On the pitch motor of a small camera gimbal, this part clamps two bearing inner rings and the spacer between them against a shaft's shoulder, and carries the ring magnet that an angle sensor reads from the side. The shaft's thread is 8 x 0.5 mm and ends 3 mm above the steel shim, 10 mm across, on which the part bears. The magnet, 15 mm outside, 12 inside and 2.5 high, must end level with the shaft and turn true in a 16 mm hole. Tightening takes 0.6 N m from a tool that comes along the axis before the magnet is fitted, and afterwards it turns at up to 180 degrees a second; 1,000 a year.

Brass C360 is chosen because it turns cleanly and is not magnetic, so the nut itself doesn't disturb the field that the sensor reads. The nut is turned from bar, then slotted on the mill.

It is 3 mm high, six turns of the fine thread. The torque gives about 0.6 / (0.2 x 0.008) = 375 N. Over half the thread's cylinder, 38 mm², that is 10 MPa of shear.

The lower 0.5 mm is a rim 14 mm across, on which the magnet rests. Above it the nut is 11.96 mm across, leaving 0.02 mm a side for adhesive, so the magnet stays centred.

A slot 2 mm wide and 0.8 deep crosses the top face for a two-pronged socket. Each side takes 60 N at 5 mm radius on 1.6 mm², or 38 MPa.

The part in CadQuery (millimetres):

```python
"""Nut."""

import cadquery as cq

GLUE_GAP = 0.02  # a side, in bonded seats
SMALL = dict(shaft=8)
NUT_H = 3
NUT_D = 14
NUT_SLOT = (2, 0.8)
MAGNET = (15, 12, 2.5)


def nut_profile(joint):
    r, seat = joint["shaft"] / 2, MAGNET[1] / 2 - GLUE_GAP
    return [(r, 0), (NUT_D / 2, 0), (NUT_D / 2, NUT_H - MAGNET[2]), (seat, NUT_H - MAGNET[2]), (seat, NUT_H - 0.2), (seat - 0.2, NUT_H), (r, NUT_H)]


joint = SMALL

nut = (
    cq.Workplane("XZ")
    .polyline(nut_profile(joint))
    .close()
    .revolve(360, (0, 0, 0), (0, 1, 0))
    .copyWorkplane(cq.Workplane("XY", origin=(0, 0, NUT_H)))
    .rect(NUT_D, NUT_SLOT[0])
    .cutBlind(-NUT_SLOT[1])
)

result = nut
```
